Structure of a vacuum XY scanner: a fixed frame, and a platform that moves 0.1 mm in x and y without sliding. Datum: centre of the base face, z up. Platform centre C: (2.5, -2.5).

- Base: four M4 cap screws, 90 mm square.
- Platform: 45 mm clear opening; M2.5 on a 63 square, 2 mm pins across a 57 square; 20 N.
- Left and back, in line with C at z 12.5: drives 80 x 18, seated 1.5 deep on the frame and 17.5 on the platform. M2.5 at ±33.5 along, ±5.3 up. Springs of 97 N at ±14.5, bearing 24.9 deep.
- Right and front, same lines: 8 mm probes, ears seated 6 deep; targets 17.4 deep.
- Socket posts 18.16 apart about (18, -44.8).
- Flush covers over probe wiring; covered lead channel below.
- Eight rubber dampers, 6.7 x 2, between frame and platform: two a side, at ±19.5 along and 36.2 from C. An M3 stop screw 6.6 below each probe's axis.
- Yaw under 50 µrad; 10 Hz for five years.
- Vacuum, 80 °C bake.
- Within 110 x 110 x 30 mm, 700 g.
- 50 a year.

Sliding is ruled out, so frame and platform are one piece joined by bending leaves. 7075-T6 is light and yields only near 500 MPa.

Four wire cuts, 0.3 mm wide, overlap at the corners. Each overlap leaves an L-shaped leaf 0.42 mm thick and 24.2 high, with legs of about 9.55, one for each axis. The front right legs are 0.5 shorter. If the leaf's corner could not turn, those would see 3Etd/L² = 110 MPa at full travel, which is 0.1 mm to one side of rest; it does turn, which lowers this. Thickness is kept for yaw.

The block is milled from six sides, stress-relieved between roughing and finishing, and wire-cut last, so no cutter pushes on the leaves. Each cut has a 1.6 mm start hole.

The platform's top stands 0.3 above the rim, and its underside hangs 0.3 above the base, so neither holder nor base plate rubs. Sixteen blind holes lighten it. Stepped side pockets seat the drives, and small vertical holes vent the screw holes.

The part in FreeCAD (millimetres):

```python
"""Body."""

import math

import FreeCAD as App
import Part
from FreeCAD import Vector

SIDE, CORNER, EDGE = 100, 3, 0.3
HEIGHT, RIM_Z, LEDGE_Z, FLOOR_Z, MID_Z = 25.5, 25.2, 24.8, 24.5, 12.5
CX, CY = 2.5, -2.5  # the platform stands off centre, away from the drives
PLATFORM, APERTURE, APERTURE_R = 70.4, 52, 5
RECESS, RECESS_R, MOAT, MOAT_R, BAY = 85, 8, 76.4, 2, 8
UNDER_Z = 0.3  # platform and leaves hang clear of the base
LIGHT_BORES, LIGHT_DEPTH = [(5, 7), (6, 24.5)], 20  # (diameter, place along a side): they lighten the platform from below
NOTCH_Y, NOTCH_W, NOTCH_DEPTH = 32.25, 14.5, 1.5
BOLT_PITCH, BOLT_D, BOLT_HEAD_D = 90, 4.5, 7.5  # base face: four ISO 4762 M4
BOLT_HEAD_DEPTH = 4.2
HOLDER_PITCH, PIN_PITCH, PIN_D = 63, 57, 2  # platform face: four M2.5, two pin holes 2 H7
TOP_THREAD, PIN_DEPTH, PIN_DRILL = 5, 5, 1.9  # drilled through; a screw may enter any of them by 5
UNC2 = 2.184
CORE = {1.6: 1.25, UNC2: 1.75, 2.5: 2.05, 3: 2.5}  # tap drills
POINT = math.tan(math.radians(31)) / 2  # length of a drill's point, in diameters
KERF, WIRE_R = 0.3, 0.13  # the shop's finest cut
LEAF, LEAF_ROOT = 0.42, 26.1  # the leaves hold the platform against yaw
LEAF_TRIM = 0.5  # the front right leaf is shorter, to balance the side drag of drives and springs
INNER_CUT = (PLATFORM + KERF) / 2
OUTER_CUT = INNER_CUT + KERF + LEAF
LUG_AT, LUG_W, LUG_REACH, LUG_CORNER, LUG_HOLE_REACH = 10.5, 6.4, 41.2, 1, 38.5
START_D, START_AT, START_REACH = 1.6, 3.2, 36.2
WINDOW_AT, WINDOW_L, WINDOW_W, WINDOW_REACH = 19.5, 7, 1.8, 36.2
DRIVE_L, DRIVE_H, DRIVE_R, PLAY = 80, 18, 2.75, 0.25
FOOT_U = 33.5
BLOCK_V = 5.3
LIP_DEPTH = 1.5
FOOT_DEPTH = 10.7
ROOT_DEPTH = 15.1
NOSE_DEPTH = 17.5
FOOT_L = 76
ROOT_L = 62
TIP_L = 46.5
FOOT_H = 16
FOOT_GAP = 0.2
SHOULDER_U = 25
ANCHOR_U = 4.7
BOND = 0.02
SOLDER_AT = 2.3
STACK_U = ANCHOR_U + BOND
SOLDER_U = STACK_U + SOLDER_AT
POCKET_H, POCKET_R = DRIVE_H + 2 * PLAY, DRIVE_R + PLAY
FOOT_FLOOR, ROOT_FLOOR = FOOT_DEPTH + FOOT_GAP, ROOT_DEPTH + KERF
# (length, height, depth of the mouth, depth of the floor)
DRIVE_POCKETS = [(DRIVE_L + 2 * PLAY, POCKET_H, 0, LIP_DEPTH),
                 (FOOT_L + 2 * PLAY, FOOT_H + 2 * PLAY, LIP_DEPTH, FOOT_FLOOR),
                 (ROOT_L + 2 * PLAY, FOOT_H + 2 * PLAY, FOOT_FLOOR, ROOT_FLOOR),
                 (2 * SHOULDER_U + POCKET_R, POCKET_H, LIP_DEPTH, ROOT_FLOOR),
                 (TIP_L + 1.5, POCKET_H, ROOT_FLOOR, NOSE_DEPTH)]
FOOT_THREAD, FOOT_DRILL, BLOCK_THREAD, BLOCK_DRILL = 4.3, 5, 6.1, 6.9  # the foot holes end short of the guide's cut
SPRING_U = 14.5
SPRING_WIRE = 1.5
SPRING_FLOOR = 24.9
SPRING_HOLES = [(9, SPRING_FLOOR - SPRING_WIRE), (8.3, SPRING_FLOOR)]  # only the end coil is located
COVER_H = 18.2
COVER_T = 1.5
COVER_END = 3.1
COVER_V = 5.8
FRONT_SCREWS = 74
SIDE_SCREWS, SIDE_COVER_U = 60, -6.5
COVER_THREAD, COVER_DRILL = 5.4, 6.2
FRONT_SPACES, SIDE_SPACES, SPACE_DEPTH = [(0, -1, 66, 14.5), (-20, 0, 18, 16.5)], [(-11, 0, 44, 12)], 5
VENT_D, DRIVE_VENT, FRONT_VENT, SIDE_VENT = 1.6, 14.5, 8, 7  # depths at which vents meet the screw holes
BLOCK_VENT_D, BLOCK_VENT_REACH = 1.8, 27.8
EARTH_V, EARTH_CLEAR = 5, 3.4
PROBE_D = 8
PROBE_BORE = 12.2
EAR_V = 6.6
EAR_SEAT = 6.5
EAR_DEPTH = 6
EAR_THREAD, EAR_DRILL = 4.6, 5.4  # these holes end in the guide's cut
TARGET_HOLE = 7.7
TARGET_REACH = 30.1
CLAMP_REACH = 33
TARGET_VENT_REACH = 29.7
TARGET_DEPTH = SIDE / 2 - CX - TARGET_REACH
SOCKET_X = 18
SOCKET_Y = -44.8
POST_PITCH = 18.16
FLANGE_T = 2.4
NEST_L, NEST_W, NEST_R = 24.7, 8, 1.65
WELL_L = 14.3
WELL_Z = 11
POST_THREAD, POST_DRILL = 4, 4.8
FLANGE_Z = LEDGE_Z - FLANGE_T
CHANNEL_W = 5
CHANNEL_DEPTH = 2.45
SPLICE_DEPTH = 3.45
CHANNEL_INSET = 6.8
RISER_X, RISER_Y, RISER_D, RISER_DEPTH = -24, -45.2, 4.1, 9.5  # up into the front wiring space
DROP_DEPTH = 8  # a like hole under each stack lets its leads down, and gives them room to bend
CHANNEL_AT = SIDE / 2 - CHANNEL_INSET
STACK_CHANNEL = [(10.5, CHANNEL_AT), (-33.6, CHANNEL_AT), (-CHANNEL_AT, 33.6), (-CHANNEL_AT, -35.3),
                 (-33.3, RISER_Y), (RISER_X, RISER_Y)]
SPLICE_BAYS = [STACK_CHANNEL[3:], STACK_CHANNEL[1:3]]
LID_EAR = 4.2
LID_SCREW_U = 24
REBATE_W = 7
REBATE_Z = 0.95
LID_THREAD = 3
LID_DRILL = 6.5
PASSAGE, PASSAGE_D = [(34.3, -47.2), (47.2, -34.3)], 3
TAG_V = -5.2


def pos(x, y, z, turn=0):
    return App.Placement(Vector(x, y, z), App.Rotation(Vector(0, 0, 1), turn))


def facing(x, y, turn):
    """The frame of a side: x runs along it, y up and z outward."""
    upright_frame = App.Rotation(Vector(1, 0, 0), 90)
    return App.Placement(Vector(x, y, MID_Z), App.Rotation(Vector(0, 0, 1), turn) * upright_frame)


FRONT = facing(CX, -SIDE / 2, 0)
RIGHT = facing(SIDE / 2, CY, 90)
BACK = facing(CX, SIDE / 2, 180)
LEFT = facing(-SIDE / 2, CY, 270)
DRIVE_SIDES = (LEFT, BACK)
FLIP = App.Placement(Vector(0, 0, 0), App.Rotation(Vector(1, 0, 0), 180))
BOTH = (-1, 1)


def on(side, u=0, v=0, depth=0):
    return side * pos(u, v, -depth)


def spot(side, u, depth):
    """The place in plan of a point at some depth behind a side."""
    base = on(side, u, 0, depth).Base
    return round(base.x, 3), round(base.y, 3)


def grid(length, width, u=0, v=0):
    return [(u + a * length / 2, v + b * width / 2) for a in BOTH for b in (a, -a)]


def about_platform(at, reach):
    """One place on each side: left and right at y = at, front and back at x = -at."""
    return [p for s in BOTH for p in ((CX + s * reach, CY + at), (CX - at, CY + s * reach))]


BOLTS = grid(BOLT_PITCH, BOLT_PITCH)
HOLDER_HOLES = grid(HOLDER_PITCH, HOLDER_PITCH, CX, CY)
PIN_HOLES = [(CX + s * PIN_PITCH / 2, CY + s * PIN_PITCH / 2) for s in BOTH]
LUG_HOLES = about_platform(LUG_AT, LUG_HOLE_REACH)
START_HOLES = about_platform(-START_AT, START_REACH)
LIGHT_HOLES = [(d, [p for s in BOTH for p in about_platform(s * at, (APERTURE + PLATFORM) / 4)]) for d, at in LIGHT_BORES]
CLAMP_HOLES = [(CX + CLAMP_REACH, CY), (CX, CY - CLAMP_REACH)]
TARGET_VENTS = [(CX + TARGET_VENT_REACH, CY), (CX, CY - TARGET_VENT_REACH)]
BLOCK_VENTS = [(CX - BLOCK_VENT_REACH, CY, 0), (CX, CY + BLOCK_VENT_REACH, -90)]  # turned so that their seams face the aperture
WINDOWS = [(*p, 0) for p in grid(2 * WINDOW_AT, 2 * WINDOW_REACH, CX, CY)]
WINDOWS += [(*p, 90) for p in grid(2 * WINDOW_REACH, 2 * WINDOW_AT, CX, CY)]
POSTS = [(SOCKET_X + s * POST_PITCH / 2, SOCKET_Y) for s in BOTH]
FOOT_HOLES = [(s * FOOT_U, 0) for s in BOTH]
BLOCK_HOLES = [(0, s * BLOCK_V) for s in BOTH]
SPRINGS = [(s * SPRING_U, 0) for s in BOTH]
COVERS = [(FRONT, 0, FRONT_SCREWS, FRONT_SPACES, FRONT_VENT), (RIGHT, SIDE_COVER_U, SIDE_SCREWS, SIDE_SPACES, SIDE_VENT)]
DRIVE_VENTS = [spot(side, u, DRIVE_VENT) for side in DRIVE_SIDES for u, _ in FOOT_HOLES]
COVER_VENTS = [spot(side, u + s * span / 2, vent) for side, u, span, _, vent in COVERS for s in BOTH]
EARTH_L = WINDOW_REACH - WINDOW_W / 2 - APERTURE / 2
EARTH_HOLES = [(RIGHT, WINDOW_AT, -EARTH_V, (SIDE - APERTURE) / 2 - CX - EARTH_L),
               (BACK, -WINDOW_AT, EARTH_V, NOSE_DEPTH)]
TAG_HOLE = (FRONT, WINDOW_AT, TAG_V, SPACE_DEPTH)  # vents into a damper window
DROPS = [spot(side, s * SOLDER_U, DROP_DEPTH) for side in DRIVE_SIDES for s in BOTH]
RISERS = [*DROPS, STACK_CHANNEL[-1]]
LID_EARS = [[spot(side, u, CHANNEL_INSET + out) for out in (LID_EAR / 2, LID_EAR)]
            for side, u in ((BACK, 0), (BACK, LID_SCREW_U), (LEFT, -LID_SCREW_U), (LEFT, LID_SCREW_U))]
LID_PATHS = [[*STACK_CHANNEL[:-1], (STACK_CHANNEL[-1][0] + LID_EAR, STACK_CHANNEL[-1][1])], *LID_EARS]
LID_SCREWS = [path[-1] for path in LID_PATHS]
CHANNEL_STEPS = [(LID_PATHS, REBATE_W, REBATE_Z), ([STACK_CHANNEL], CHANNEL_W, CHANNEL_DEPTH),
                 (SPLICE_BAYS, CHANNEL_W, SPLICE_DEPTH)]


def guide_cuts():
    """Four wire paths. They overlap at each corner, and the wall left between them is a folded leaf."""
    half = [(-LUG_W / 2, OUTER_CUT), (-LUG_W / 2, LUG_REACH - LUG_CORNER), (LUG_CORNER - LUG_W / 2, LUG_REACH)]
    lug = half + [(-a, r) for a, r in reversed(half)]
    outer = [(-OUTER_CUT, OUTER_CUT)]
    inner = [(-INNER_CUT, INNER_CUT), (-WINDOW_AT, INNER_CUT), (-WINDOW_AT, OUTER_CUT)]

    def path(end, lug_at, first, last):
        middle = end + [(a + lug_at, r) for a, r in lug] + [(-a, r) for a, r in reversed(end)]
        return [(middle[0][0], LEAF_ROOT + first * LEAF_TRIM), *middle, (middle[-1][0], LEAF_ROOT + last * LEAF_TRIM)]

    return [cut for s in BOTH for cut in ([(CX + s * r, CY + a) for a, r in path(outer, LUG_AT, s > 0, False)],
                                          [(CX + a, CY + s * r) for a, r in path(inner, -LUG_AT, False, s < 0)])]


def slot(path, width, bottom, top):
    """A round-ended slot along a path, drawn by going up its right side and back down the other."""
    points = [Vector(x, y, bottom) for x, y in path]
    loop = points + points[-2:0:-1]
    up = Vector(0, 0, 1)
    corners = []
    for i, here in enumerate(loop):
        come = (here - loop[i - 1]).normalize()
        go = (loop[(i + 1) % len(loop)] - here).normalize()
        a, b = come.cross(up), go.cross(up)
        if come.cross(go).z < -0.01:  # inside of a bend
            corners.append([here + (a + b) * (width / 2 / (1 + a.dot(b)))])
        else:
            corners.append([here + n * (width / 2) for n in (a, (come - go).normalize(), b)])
    edges = []
    for corner, following in zip(corners, corners[1:] + corners[:1]):
        if len(corner) == 3:
            edges.append(Part.Arc(*corner).toShape())
        edges.append(Part.makeLine(corner[-1], following[0]))
    return Part.Face(Part.Wire(edges)).extrude(Vector(0, 0, top - bottom))


def holes(places, d, depth, point=False, mouth=0):
    """Drills that go down from each place."""
    profile = [Vector(0, 0, 0), Vector(d / 2 + mouth, 0, 0)]
    if mouth:
        profile.append(Vector(d / 2, 0, -mouth))
    profile.append(Vector(d / 2, 0, -depth))
    profile.append(Vector(0, 0, -depth - (POINT * d if point else 0)))
    face = Part.Face(Part.makePolygon(profile + profile[:1]))
    drill = face.revolve(Vector(0, 0, 0), Vector(0, 0, 1), 360)
    return [drill.transformed(place.toMatrix()) for place in places]


def tapped(places, d, thread, depth, point=True, mouth=0):
    return holes(places, CORE[d], depth, point) + holes(places, d, thread, mouth=mouth)


def from_above(points, z):
    return [pos(x, y, z) for x, y in points]


def from_below(points, z=0):
    return [pos(x, y, z, *turn) * FLIP for x, y, *turn in points]


def upright(edge):
    a, b = edge.Vertexes
    return abs(a.Z - b.Z) > 0.01


def pocket(place, length, width, radius, depth):
    box = Part.makeBox(length, width, depth, Vector(-length / 2, -width / 2, -depth))
    box = box.makeFillet(radius, [e for e in box.Edges if upright(e)])
    return box.transformed(place.toMatrix())


body = Part.makeBox(SIDE, SIDE, RIM_Z, Vector(-SIDE / 2, -SIDE / 2, 0))
body = body.makeChamfer(CORNER, [e for e in body.Edges if upright(e)])
body = body.makeChamfer(EDGE, [e for e in body.Edges if not upright(e)])
body = body.cut(Part.makeBox(2 * NOTCH_DEPTH, NOTCH_W, 2 * HEIGHT,
                             Vector(SIDE / 2 - NOTCH_DEPTH, NOTCH_Y - NOTCH_W / 2, MID_Z - HEIGHT)))

# Stepped recess, platform and aperture
body = body.cut(pocket(pos(CX, CY, RIM_Z), RECESS, RECESS, RECESS_R, RIM_Z - LEDGE_Z))
body = body.cut(pocket(pos(CX, CY, LEDGE_Z), MOAT, MOAT, MOAT_R, LEDGE_Z - FLOOR_Z))
body = body.cut(pocket(pos(CX, CY + LUG_AT, LEDGE_Z), RECESS, BAY, MOAT_R, LEDGE_Z - FLOOR_Z))
body = body.cut(pocket(pos(CX - LUG_AT, CY, LEDGE_Z), BAY, RECESS, MOAT_R, LEDGE_Z - FLOOR_Z))
body = body.fuse(Part.makeBox(PLATFORM, PLATFORM, HEIGHT - FLOOR_Z,
                              Vector(CX - PLATFORM / 2, CY - PLATFORM / 2, FLOOR_Z))).removeSplitter()
body = body.cut(pocket(pos(CX, CY, HEIGHT), APERTURE, APERTURE, APERTURE_R, HEIGHT))
body = body.cut(pocket(pos(CX, CY, UNDER_Z), RECESS, RECESS, RECESS_R, UNDER_Z))
rims = []
for edge in body.Edges:
    c = edge.CenterOfMass
    under_platform = max(abs(c.x - CX), abs(c.y - CY)) < PLATFORM / 2
    if abs(c.z - HEIGHT) < 0.001 or (abs(c.z - UNDER_Z) < 0.001 and under_platform):
        rims.append(edge)
body = body.makeChamfer(EDGE, rims)

# Mounting holes, wire start holes and vents
body = body.cut(holes(from_above(BOLTS, RIM_Z), BOLT_D, RIM_Z))
body = body.cut(holes(from_above(BOLTS, RIM_Z), BOLT_HEAD_D, BOLT_HEAD_DEPTH, mouth=EDGE))
body = body.cut(tapped(from_above(HOLDER_HOLES, HEIGHT) + from_above(LUG_HOLES, FLOOR_Z), 2.5, TOP_THREAD, HEIGHT,
                       mouth=EDGE))
body = body.cut(holes(from_above(PIN_HOLES, HEIGHT), PIN_DRILL, HEIGHT))
body = body.cut(holes(from_above(PIN_HOLES, HEIGHT), PIN_D, PIN_DEPTH, mouth=EDGE / 2))
body = body.cut(holes(from_above(START_HOLES, FLOOR_Z), START_D, FLOOR_Z))
body = body.cut(holes(from_above(DRIVE_VENTS, LEDGE_Z), VENT_D, LEDGE_Z - MID_Z))
body = body.cut(holes(from_above(COVER_VENTS, LEDGE_Z), VENT_D, LEDGE_Z - MID_Z - COVER_V, point=True))

# Underside: lightening holes, lower vents, the targets' set screws, and the lead channel with its cover's seat
for d, points in LIGHT_HOLES:
    body = body.cut(holes(from_below(points), d, LIGHT_DEPTH, point=True))
body = body.cut(holes(from_below(COVER_VENTS), VENT_D, MID_Z - COVER_V, point=True))
body = body.cut(holes(from_below(TARGET_VENTS), VENT_D, MID_Z - 1, point=True))
body = body.cut(holes(from_below(BLOCK_VENTS), BLOCK_VENT_D, MID_Z + BLOCK_V, point=True))
body = body.cut(holes(from_below(CLAMP_HOLES), 3, MID_Z))
body = body.cut(holes(from_below(RISERS), RISER_D, RISER_DEPTH, point=True))
bottom = 0
for paths, width, depth in CHANNEL_STEPS:
    body = body.cut([slot(path, width, bottom, depth) for path in paths])
    bottom = depth
body = body.cut(tapped(from_below(LID_SCREWS, REBATE_Z), 1.6, LID_THREAD, LID_DRILL, mouth=EDGE))

# Seat of the socket
for length, top, floor in ((NEST_L, RIM_Z, FLANGE_Z), (WELL_L, FLANGE_Z, WELL_Z)):
    body = body.cut(pocket(pos(SOCKET_X, SOCKET_Y, top), length, NEST_W, NEST_R, top - floor))
body = body.cut(tapped(from_above(POSTS, FLANGE_Z), UNC2, POST_THREAD, POST_DRILL))

for side in DRIVE_SIDES:
    for length, height, start, depth in DRIVE_POCKETS:
        body = body.cut(pocket(on(side, depth=start), length, height, POCKET_R, depth - start))
    body = body.cut(tapped([on(side, *p, FOOT_FLOOR) for p in FOOT_HOLES], 2.5, FOOT_THREAD, FOOT_DRILL, point=False))
    body = body.cut(tapped([on(side, *p, NOSE_DEPTH) for p in BLOCK_HOLES], 2.5, BLOCK_THREAD, BLOCK_DRILL))
    for d, depth in SPRING_HOLES:
        body = body.cut(holes([on(side, *p) for p in SPRINGS], d, depth))

for side, u, span, spaces, _ in COVERS:
    body = body.cut(pocket(on(side, u), span + 2 * COVER_END + POCKET_H - COVER_H, POCKET_H, POCKET_R, COVER_T))
    for *at, length, height in spaces:
        body = body.cut(pocket(on(side, *at, COVER_T), length, height, POCKET_R, SPACE_DEPTH - COVER_T))
    body = body.cut(tapped([on(side, *p, COVER_T) for p in grid(span, 2 * COVER_V, u)], 2.5, COVER_THREAD, COVER_DRILL))
    body = body.cut(holes([on(side)], TARGET_HOLE, TARGET_DEPTH))
    body = body.cut(holes([on(side)], PROBE_D, PROBE_BORE))
    body = body.cut(pocket(on(side, depth=COVER_T), EAR_SEAT, POCKET_H, POCKET_R, EAR_DEPTH - COVER_T))
    for size, v in ((2.5, EAR_V), (3, -EAR_V)):
        body = body.cut(tapped([on(side, 0, v, EAR_DEPTH)], size, EAR_THREAD, EAR_DRILL, point=False))
mouth, end = (Vector(*p, MID_Z) for p in PASSAGE)
along = App.Placement(mouth, App.Rotation(Vector(0, 0, 1), mouth - end))
body = body.cut(holes([along], PASSAGE_D, (mouth - end).Length))

body = body.cut(tapped([on(*TAG_HOLE)], 2.5, COVER_THREAD, COVER_DRILL))
for side, u, v, depth in EARTH_HOLES:
    body = body.cut(holes([on(side, u, v)], EARTH_CLEAR, depth))
    body = body.cut(holes([on(side, u, v, depth)], 3, EARTH_L + 1))

# Wire cuts and damper windows
body = body.cut([slot(path, KERF, 0, FLOOR_Z) for path in guide_cuts()])
body = body.cut([pocket(pos(x, y, FLOOR_Z, turn), WINDOW_L, WINDOW_W, WIRE_R, FLOOR_Z) for x, y, turn in WINDOWS])

result = body.removeSplitter()
Part.show(result)
```
